The side wall of a toy rover's head holds three plates together: floor, face and roof. Each plate has a 10 mm long, 2 mm thick tab. From the wall's lower front corner, the floor's tab is centred 19 mm back and 3 mm up, lying flat; the roof's is 12 mm back and 20 mm up, also flat; the face's is 3 mm back and 10 mm up, standing upright. A child's hand presses 10 N down through the roof's tab, and the floor's tab carries it on. The floor's tab takes a screw with a 4.8 mm flange. Above the corner, 34 mm of height is free. With one wall on each side, 40,000 are made a year.

Three slots in a flat plate settle the material and process: 2 mm plywood, laser-cut. Each slot is 9.95 × 2 mm, a press fit along the tab's length.

The wall is 32 × 23 mm, which leaves 2 mm of wood outside the face's slot, under the floor's and over the roof's. The roof's tab presses on the wood below it at 10 / (10 × 2) = 0.5 MPa, and that wood rests on the front end of the floor's tab. The load lies 2 mm ahead of that tab, so the thin margin under its rear end holds only about 10 × 2 / 10 = 2 N.

The upper rear corner is clipped by 10 × 9 mm, and the other corners are rounded to 0.5 mm. The outline is flat and the same from both sides, so one piece serves left and right.

The model, in CadQuery:

```python
"""Cheek."""

import cadquery as cq

PLY = 2  # set to the measured thickness of each batch: the slots follow it
TAB = 10
TAB_PRESS = 0.05  # a slot is this much shorter than its tab
CORNER_R = 0.5
WHEEL_D = 35
AXLE_Z = WHEEL_D / 2
AXLE_DROP = 10.5
DECK_Z = AXLE_Z + AXLE_DROP
DECK_TOP = DECK_Z + PLY
POST_H = 58
HEAD_FRONT = -5
CHEEK_L, CHEEK_H, CHEEK_MARGIN = 32, 23, 2
CHEEK_CLIP_L, CHEEK_CLIP_H = 10, 9
FLOOR_L, ROOF_L, ROOF_SETBACK, FACE_H = 26, 22, 1, 18
FLOOR_Z = DECK_TOP + POST_H
HEAD_Z = FLOOR_Z - CHEEK_MARGIN
ROOF_Z = HEAD_Z + CHEEK_H - CHEEK_MARGIN - PLY
FLOOR_Y = HEAD_FRONT + CHEEK_L - FLOOR_L / 2
ROOF_Y = HEAD_FRONT + ROOF_SETBACK + ROOF_L / 2
FACE_Y, FACE_Z = HEAD_FRONT + CHEEK_MARGIN + PLY / 2, ROOF_Z - FACE_H / 2


def cut_slots(sketch, places, heading, tab):
    """Cuts slots for tabs of that width from the open sketch."""
    return sketch.push(places).rect(tab - TAB_PRESS, PLY, angle=heading, mode="s").reset()


plate = (
    cq.Sketch()
    .polygon([(0, 0), (CHEEK_L, 0), (CHEEK_L, CHEEK_H - CHEEK_CLIP_H), (CHEEK_L - CHEEK_CLIP_L, CHEEK_H),
              (0, CHEEK_H), (0, 0)])
    .vertices()
    .fillet(CORNER_R)
    .reset()
)
plate = cut_slots(
    plate, [(y - HEAD_FRONT, z + PLY / 2 - HEAD_Z) for y, z in ((FLOOR_Y, FLOOR_Z), (ROOF_Y, ROOF_Z))], 0, TAB
)
plate = cut_slots(plate, [(FACE_Y - HEAD_FRONT, FACE_Z - HEAD_Z)], 90, TAB)

cheek = cq.Workplane("XY").placeSketch(plate).extrude(PLY)

result = cheek
```
